Under each bearing seat of a cart carrier's lift, something must carry the load down to the floor plate. From the corner where floor and side wall meet, the seat's underside is 189.5 mm up, and the seat reaches 72 mm out from the wall. It presses down with up to 1.9 kN, 51 mm from the wall; its lengthwise load goes into the wall directly. Leads up to 8 mm thick run along the wall, 130 to 180 mm above the floor. At three of the four places a rubber comb holds them in line with this piece; it reaches 21.7 mm from the wall, from 124.3 to 185.7 mm up, with its lower outer corner rounded to R6. The product needs 200 a year, for indoor use.

Only a vertical load arrives here, so an upright plate across the vehicle is enough: 8 mm S235, laser cut, 72 mm wide and 189.5 mm high, welded to floor, wall and seat.

The leads decide its outline. From 124 mm upward it is cut back 22 mm from the wall, with an R6 inner corner that matches the comb. The notch runs out through the top edge, where the seat closes it, so the leads are drawn through lengthwise.

What remains under the seat is 50 mm wide and lies between 22 and 72 mm from the wall, so the load at 51 mm stands almost over its middle. It carries 1.9 kN / 400 mm², or 4.8 MPa. Below the notch the plate still meets the wall over 124 mm.

CAD program (CadQuery, mm):

```python
"""Shelf post, drawn lying flat: x runs toward the side wall, y up from the floor plate. The corner where floor and wall meet is at x = 284, y = 34."""

import cadquery as cq

HALF = 290
BOTTOM = 28
WALL = 6
FLOOR = 6
INSIDE, FLOOR_TOP = HALF - WALL, BOTTOM + FLOOR
SHELF_X = 212
POST = 8
BLOCK_SHELF = 10
LANE_X, LANE_LOW, LANE_HIGH = 274, 158, 220  # cable way along each side wall
SHAFT_Z = 270
BLOCK_H = 36.5


def span(x0, y0, x1, y1):
    """A plate of the post's thickness, from corner to corner."""
    return cq.Workplane("XY", origin=(x0, y0, 0)).box(x1 - x0, y1 - y0, POST, centered=False)


lane = span(LANE_X - 12, LANE_LOW, INSIDE + 10, LANE_HIGH + 20).edges("|Z").fillet(6)
post = span(SHELF_X, FLOOR_TOP, INSIDE, SHAFT_Z - BLOCK_H - BLOCK_SHELF).cut(lane)

result = post
```
